Design the body of a replaceable light source for a sample chamber. It holds a 5 mm ultraviolet LED (0.07 W), a silica lens 12.7 mm across and 2.5 mm thick at the edge with 15 mm focal length, and a 25 x 3.5 mm filter. Lens and filter are kept by 2 mm standard rings, SM05 and SM1. Measured from the chamber's inner wall, the sample is 16 mm inside, and its holder, 24 mm wide level with the axis, leaves 6 mm free. The wall is 8 mm thick there, with a 30.2 mm bore and two M3 inserts 39 mm apart, level with the axis. The chamber's floor is about 20 mm below the axis and may be wet. Users first take out the sample's holder with a screwdriver, which leaves 77 mm free, then change the whole source from inside the chamber, with a hex key. About 1,000 are needed each year.

Since the source is drawn out into the chamber, nothing behind its flange may exceed the wall's bore. A 30 mm spigot, 13 mm long, fits that bore, and a 20 mm barrel continues to 45 mm.

It is turned from aluminium bar. The bores step down from the mouth: SM1 thread and filter seat, SM05 thread and lens seat, then 11 mm. Both seats are therefore cut from one end in one chucking and share an axis. Each has 2 mm of plain bore behind its thread to locate the glass. The LED enters from the far end, through a 5.1 mm hole in a 4 mm wall.

The flange is 45 mm across for the two screws and 4 mm thick, which leaves 2 mm to the sample's holder. The screws' heads are 3 mm high, but stand to either side of the holder. A flat milled 16.5 mm below the axis keeps it off the sloping floor. Black anodising cuts stray reflections.

CAD program (FreeCAD, mm):

```python
"""LED barrel. Its flange bears on the chamber's inner wall, at z = 0; a flat clears the floor."""

import FreeCAD as App
import Part
from FreeCAD import Vector

FLANGE_D = 45
FLANGE_T = 4
APERTURE = 11
SM05 = 13.59
SM1 = 26.29
SM_DEPTH = 0.69
RUN_OUT = 2
SPIGOT_D, SPIGOT_L, BARREL_D, BARREL_L, BARREL_MOUTH, BARREL_FLAT = 30, 13, 20, 45, 27, 16.5
FILTER_THREAD, FILTER_SEAT, LENS_SEAT, LED_SCREWS, LED_HOLE, LED_WALL = 3, 10.5, 17.5, 39, 5.1, 4


def turned(*profile):
    """A piece of revolution about z, from (diameter, z) corners."""
    points = [Vector(d / 2, 0, z) for d, z in profile]
    face = Part.Face(Part.makePolygon(points + points[:1]))
    return face.revolve(Vector(0, 0, 0), Vector(0, 0, 1), 360)


barrel = turned((BARREL_MOUTH, -FLANGE_T), (FLANGE_D, -FLANGE_T), (FLANGE_D, 0), (SPIGOT_D, 0), (SPIGOT_D, SPIGOT_L - 0.5), (SPIGOT_D - 1, SPIGOT_L), (BARREL_D, SPIGOT_L), (BARREL_D, BARREL_L),
                (LED_HOLE, BARREL_L), (LED_HOLE, BARREL_L - LED_WALL), (APERTURE, BARREL_L - LED_WALL), (APERTURE, LENS_SEAT), (SM05 - SM_DEPTH, LENS_SEAT), (SM05 - SM_DEPTH, LENS_SEAT - RUN_OUT),
                (SM05, LENS_SEAT - RUN_OUT), (SM05, FILTER_SEAT), (SM1 - SM_DEPTH, FILTER_SEAT), (SM1 - SM_DEPTH, FILTER_SEAT - RUN_OUT), (SM1, FILTER_SEAT - RUN_OUT), (SM1, FILTER_THREAD), (BARREL_MOUTH, FILTER_THREAD))
barrel = barrel.cut(Part.makeBox(FLANGE_D + 2, FLANGE_D, FLANGE_T + 2, Vector(-FLANGE_D / 2 - 1, BARREL_FLAT, -FLANGE_T - 1)))
for x in (-LED_SCREWS / 2, LED_SCREWS / 2):
    barrel = barrel.cut(Part.makeCylinder(1.7, FLANGE_T + 2, Vector(x, 0, -FLANGE_T - 1)))

result = barrel.removeSplitter()
Part.show(result)
```
